A removable stud carries the guide roller at the head of a lift mast. It is put in last. Distances run inward from the inner face of the rail's web.

- The web is 15 mm thick, with a slot 40.5 mm wide for the stud. A 25 mm plate lies behind it; an M16 x 35 screw sits in this plate with 8 mm under its head.
- The roller is a sealed bearing, 50 x 107.5 x 31, pressed on.
- The next stage's web is 38 mm away. The roller must stay 2 mm off it.
- A side roller insert, 34 mm in diameter and 20 long, sits in the stud's end on a 1 mm shim. Its roller stands 2.7 mm proud and must run 0.3 mm off that web.
- Load: 12 kN across the stud.
- 400 a year.

All features are round and share one axis, so the stud is turned from S355 bar.

Working back from the far web, 38 − 2 − 31 leaves 5 mm for a collar. It is 64 mm wide, to bear on the web well outside the slot. The journal is 50.02 mm, for a press fit. The stud ends at 38 − 0.3 − 2.7 = 35 mm, flush with the insert. The insert's bore is 33.94 mm and 21 mm deep, which includes the shim.

The spigot is 40 mm in diameter but only 14.5 mm long. Being half a millimetre short of the web, it lets the screw pull the collar tight instead of grounding on the plate behind. An M16 thread runs right through to the bore's floor, and the screw fills 26.5 mm of it.

The roller's middle is 20.5 mm from the web, so 12 kN makes 246 Nm there, which the clamped collar takes.

The part in CadQuery (millimetres):

```python
"""Head stud."""

import cadquery as cq

FLANGE_T = 15
ROLLER_ROOM = 38
ROLLER_W = 31
STUD_D = 50
STUD_L = 30
STUD_SPIGOT = 40
ROLLER_GAP = 2  # from each roller to the web of its track
STUD_COLLAR = ROLLER_ROOM - ROLLER_W - ROLLER_GAP
THRUST_D = 34
THRUST_H = 20
SHIM_T = 1  # shims under the side rollers, and rollers in steps of 0.5, are chosen at assembly for 0.2 to 0.5 of play


def turned(profile):
    """Revolves corners (diameter, z) about Z."""
    return (
        cq.Workplane("XZ")
        .polyline([(d / 2, z) for d, z in profile])
        .close()
        .revolve(360, (0, 0, 0), (0, 1, 0))
    )


collar = STUD_COLLAR
collar_d = 64
length = STUD_L

journal, seat, end = STUD_D + 0.02, THRUST_D - 0.06, collar + length
floor, back, bevel = end - THRUST_H - SHIM_T, FLANGE_T - 0.5, 1
middle = [(16, floor), (16, -back)]

result = turned([
    (STUD_SPIGOT - 2 * bevel, -back),
    (STUD_SPIGOT, bevel - back),
    (STUD_SPIGOT, 0),
    (collar_d, 0),
    (collar_d, collar),
    (journal, collar),
    (journal, end - 1.5),
    (journal - 2, end),
    (seat + 1, end),
    (seat, end - 0.5),
    (seat, floor),
    *middle,
])
```
